- Job: supports the middle of an easel's top rail from the backrest tube below it.
- Datum: the point where the post's axis meets the backrest's top face. That face slopes 5 degrees, front to back, and the post stands plumb on it, welded.
- The face is 30 mm deep; the post's axis lies about 7 mm from its rear edge.
- Rail: 20 mm square, its top 185.7 mm above the datum. Its back lies in the plane of the post's front face.
- A bracket under the rail is fastened to the post's front by a 4.2 mm tapping screw, 22 mm below the rail's underside.
- Load: up to 30 N pushed or pulled at the rail's centre. Indoor use.
- Yearly need: 20.

Only about 7 mm of the backrest's top lies behind the post's axis, so I take 12 mm square tube; a 15 mm one would overhang the rear edge. With a 1.5 mm wall its section modulus is 187 mm³. A pull of 30 N at 176 mm then gives 28 MPa, little for S235.

The tube is sawn to 185.7 mm on its axis, which ends it level with the rail's top. Its foot is bevelled 5 degrees, so it stands plumb on the sloping backrest with no gap to fill by welding.

A 3.3 mm pilot hole for the tapping screw goes through the front wall only, 143.7 mm above the foot. The post is short enough to be tumbled, which takes the burrs off both ends and the hole.

The part in build123d (millimetres):

```python
"""Centre post."""

import math
from build123d import *

CUT = Mode.SUBTRACT
TUBE, TUBE_WALL = 15, 1.5
LEDGE_H = 20
PAD_T = 2
CASTOR_H = 32
BACKREST_UP = 1085
POST, POST_PILOT = 12, 3.3
FOOT_Z = CASTOR_H + PAD_T + TUBE / 2
FOOT_TOP = FOOT_Z + TUBE / 2
LEDGE_TOP = FOOT_TOP + LEDGE_H
LEAN = 5
SIN, COS = math.sin(math.radians(LEAN)), math.cos(math.radians(LEAN))
PANEL_T = 12
BOARD_Z = LEDGE_TOP + PANEL_T * SIN
RAIL = 20
RAIL_Y, RAIL_Z = 114, 1331
RAIL_BACK = RAIL_Y + RAIL / 2
RAIL_TOP = RAIL_Z + RAIL / 2
POST_Y = RAIL_BACK + POST / 2
POST_Z = BOARD_Z + (BACKREST_UP + TUBE / 2 - POST_Y * SIN) / COS
POST_L = RAIL_TOP - POST_Z
ANGLE_HOLE = 22


def rod(d, z, at=(0, 0), mode=Mode.ADD):
    """A cylinder between two heights."""
    with Locations((*at, sum(z) / 2)):
        Cylinder(d / 2, abs(z[1] - z[0]), mode=mode)


def tube_section(plane, w, h, wall=TUBE_WALL):
    """Its corners' radius is its wall."""
    with BuildSketch(plane) as section:
        RectangleRounded(w, h, wall)
        Rectangle(w - 2 * wall, h - 2 * wall, mode=CUT)
    return section.sketch


ALONG_Y = Rot(-90, 0, 0)

with BuildPart() as post:
    extrude(tube_section(Plane.XY.offset(-POST), POST, POST), POST_L + POST)
    split(bisect_by=Plane.XY.rotated((-LEAN, 0, 0)))
    with Locations(Pos(0, 0, POST_L - RAIL - ANGLE_HOLE) * ALONG_Y):
        rod(POST_PILOT, (-POST / 2, 0), mode=CUT)

result = post.part
```
